Operators drop an 11.3 kg battery into the drone from above, often with gloves on. Its blade contacts must meet straight, so the pack has to be guided to about 0.3 mm first. Each end of the pack gets one guide, which also carries it.

Datum: the pack's underside, on its centre line, at the inner face of the frame rail. The pack is 152 mm wide, and its end face stops 4 mm from the rail. The rail covers heights from 121 to 171 mm and has two M4 threads at ±88 mm, 146 mm up. Above, a funnel ends at 232 mm and delivers the pack within 1 mm of centre.

Each guide carries 55 N at rest and perhaps five times that in a hard landing. Rain gets in, and temperatures run from -20 to 45 °C. Four an aircraft, 8,000 a year.

The guide hangs from the rail, because the pack's underside lies 121 mm below it. I make it a shallow U in PA6-GF30: a 2.5 mm back, two side lips and a 3 mm ledge. It is moulded in one straight pull, with draft on the lips.

Lips and ledge stand 22 mm out from the rail, so they overlap the pack's end by 18 mm. The lips also stiffen the back where it hangs free.

Sideways the pack has 0.3 mm a side at the back of the channel. Two upright ribs rise 3.7 mm from the rail's face and leave the same 0.3 mm at the pack's end. Thin ribs are easier to correct in the mould than a whole face.

Over the top 12 mm the lips flare by 3 mm, more than the 1 mm error from the funnel, and the ribs slope away too. Ears beside the lips take the two M4 screws where a driver can reach them. Two windows open the back.

CAD program (build123d, mm):

```python
"""Battery guide. Hangs inside a rail; the pack's end slides down between its lips onto the ledge. y is up from the ledge."""

import math
from collections import namedtuple
from build123d import *

CUT = Mode.SUBTRACT
UP = (0, 0, 1)
CLEAR = {3: 3.4, 4: 4.5, 5: 5.5, 6: 6.6, 8: 8.4}
Bore = namedtuple("Bore", "at along d depth kind", defaults=["drill"])  # kind: drill, tap or ream


def rect(x0, x1, y0, y1, r=0):
    return [(x0, y0, r), (x1, y0, r), (x1, y1, r), (x0, y1, r)]


ARM_Z = 570
RAIL_Y = 174.5
RAIL_W = 25
RAIL_IN = RAIL_Y - RAIL_W / 2
PACK = (152, 316, 279)
PACK_Z = 424
GUIDE_WALL, GUIDE_SCREW, GUIDE_TOP, GUIDE_FLARE, PACK_PLAY = 2.5, 88, 226, (3, 12), 0.3  # the guides hold a pack before its contacts meet


def outline(corners, z=0):
    """A closed wire through the corners, rounded where they have a radius."""
    points, runs = [Vector(c[0], c[1], z) for c in corners], []
    for k, (corner, p) in enumerate(zip(corners, points)):
        a, b = (points[k - 1] - p).normalized(), (points[(k + 1) % len(points)] - p).normalized()
        r, half = corner[2] if len(corner) > 2 else 0, math.radians(a.get_angle(b)) / 2
        runs.append((p + a * (r / math.tan(half)), p + (a + b).normalized() * (r / math.sin(half) - r), p + b * (r / math.tan(half))) if r else (p,))
    edges = []
    for run, following in zip(runs, runs[1:] + runs[:1]):
        edges += [Edge.make_three_point_arc(*run)] if len(run) > 1 else []
        edges.append(Edge.make_line(run[-1], following[0]))
    return Wire(edges)


def inset(corners, by, tighter=0):
    """The outline with its sides moved in, all alike or each by its own amount; outer radii shrink by tighter."""
    n = len(corners)
    by = by if isinstance(by, list) else [by] * n
    hand = math.copysign(1, sum(corners[k - 1][0] * c[1] - c[0] * corners[k - 1][1] for k, c in enumerate(corners)))
    inward = [Vector(0, 0, hand).cross(Vector(corners[(k + 1) % n][:2]) - Vector(c[:2])).normalized() for k, c in enumerate(corners)]
    moved = []
    for k, c in enumerate(corners):
        a, b = inward[k - 1], inward[k]
        turn = a.cross(b).Z
        r = max(c[2] - tighter * math.copysign(1, turn * hand), 0.3) if len(c) > 2 and c[2] else 0
        moved.append((c[0] + (by[k - 1] * b.Y - by[k] * a.Y) / turn, c[1] + (by[k] * a.X - by[k - 1] * b.X) / turn, r))
    return moved


def prism(corners, z0, z1):
    return Solid.extrude(Face(outline(corners, z0)), (0, 0, z1 - z0))


def drafted(corners, z0, z1, draft=1.5):
    """The outline at z0, narrowing toward z1."""
    lean = abs(z1 - z0) * math.tan(math.radians(draft))
    return Solid.make_loft([outline(corners, z0), outline(inset(corners, lean, lean), z1)], ruled=True)


def rod(at, along, d, length):
    return Solid.make_cylinder(d / 2, length, Plane(at, z_dir=along))


def drill(bores):
    add([rod(b.at, b.along, b.d, b.depth) for b in bores], mode=CUT)


def flared(x, low, r):
    """A U that opens out at its top."""
    out, run = GUIDE_FLARE
    half = [(x, low, r), (x, GUIDE_TOP - run, 12), (x + out, GUIDE_TOP)]
    return [(-c[0], *c[1:]) for c in reversed(half)] + half


GUIDE_PLAN = flared(PACK[0] / 2 + PACK_PLAY + 2.6, -3, 4)

room, screw_y, rib = flared(PACK[0] / 2 + PACK_PLAY, 0, 0.5), ARM_Z - PACK_Z, RAIL_IN - PACK[1] / 2 - PACK_PLAY
with BuildPart() as guide:
    add(drafted(GUIDE_PLAN, 0, 22, 0.6))
    add(drafted(rect(-GUIDE_SCREW - 7, GUIDE_SCREW + 7, screw_y - 16, screw_y + 16, 5), 0, GUIDE_WALL))
    add(drafted(room, GUIDE_WALL, 23, -0.6), mode=CUT)
    add([Plane.YZ * prism([(-1, 1), (GUIDE_TOP - 1, 1), (GUIDE_TOP - 1, GUIDE_WALL), (GUIDE_TOP - GUIDE_FLARE[1], rib), (-1, rib)], x - 0.8, x + 0.8) for x in (-62, 62)])
    add([drafted(rect(k * 32 - 24, k * 32 + 24, 78, 116, 8), GUIDE_WALL + 1, -1, 3) for k in (-1, 1)], mode=CUT)
    drill(Bore((k * GUIDE_SCREW, screw_y, 0), UP, CLEAR[4], GUIDE_WALL) for k in (-1, 1))

result = guide.part
```
